Just before each end of its stroke, an air cylinder's piston should shut its own main exhaust. A sleeve on each piston face does this by entering a 20 mm lip seal in the cap. Measure from the piston's face, with the piston at its stop.

The seal closes at 3.3 mm, and the cap's pocket is 25 mm wide and ends at 24 mm. We want at least 18 mm of cushioning. One sleeve fits over a fixed bush, 17 mm thick, that reaches to 6 mm; the other surrounds a 16 mm washer and an M8 nut.

The sleeve sits on an 8 mm stub. It is clamped with 10.5 kN between the piston and, on one side, the rod's 12 mm shoulder. It must also hold a rubber buffer 1.5 mm thick with a 16.5 mm hole against the piston. Trapped air peaks at 25 bar. One design for both faces; 2,000 a year.

The outside is 20 mm for the seal, and an 18 mm bore clears both the bush and the washer. The 1 mm wall that remains sees 2.5 × 10 / 1 = 25 MPa at the cushion's peak.

At 23.2 mm long, the sleeve stops 0.8 mm short of the pocket's floor. Less the 3.3 mm to the seal's edge and part of the tapered tip, 19.3 mm of cushioning remain. The 20° taper opens the seal's lip gently.

The base is 4 mm thick, 2 mm clear of the bush. The rod's shoulder presses on it with 10.5 kN over 48.7 mm², or about 215 MPa. That is the most loaded spot, and still under the yield of 6061-T6.

A 17 mm neck stretches the buffer slightly and centres it. The neck is 1.3 mm high, so the shoulder above pinches the buffer by 0.2 mm. The sleeve is turned, then hard anodised against the seal's wear.

CAD program (CadQuery, mm):

```python
"""Cushion sleeve. Cushion sleeve with its base at z = 0; its neck centres the buffer and its shoulder pinches it."""

import cadquery as cq

LEAD_IN = 0.5  # chamfer of seats and threads
EDGE_BREAK = 0.3  # chamfer of small edges and mouths
STUB_D = 8
TAPER, TAPER_L = 0.5, 1.4  # 20 degree lead-in where a seal passes
SLEEVE_D, SLEEVE_BORE, SLEEVE_L, SLEEVE_BASE, SLEEVE_NECK_D = 20, 18, 23.2, 4, 17  # its rim stops 0.8 short of the pocket's floor
BUFFER_T = 1.5
BUFFER_PINCH = 0.2


def sleeve_section():
    r, neck, shoulder = SLEEVE_D / 2, SLEEVE_NECK_D / 2, BUFFER_T - BUFFER_PINCH
    return [(neck - EDGE_BREAK, 0), (neck, EDGE_BREAK), (neck, shoulder), (r, shoulder), (r, SLEEVE_L - TAPER_L), (r - TAPER, SLEEVE_L)]


sleeve = (
    cq.Workplane("XZ")
    .polyline([(0, 0), *sleeve_section(), (0, SLEEVE_L)])
    .close()
    .revolve(360, (0, 0, 0), (0, 1, 0))
    .faces(">Z")
    .workplane(origin=(0, 0, SLEEVE_L))
    .cboreHole(STUB_D, SLEEVE_BORE, SLEEVE_L - SLEEVE_BASE)
)
sleeve = sleeve.edges(cq.selectors.RadiusNthSelector(0)).edges(">Z").chamfer(LEAD_IN)
sleeve = sleeve.edges(cq.selectors.RadiusNthSelector(0)).edges("<Z").chamfer(EDGE_BREAK)

result = sleeve
```
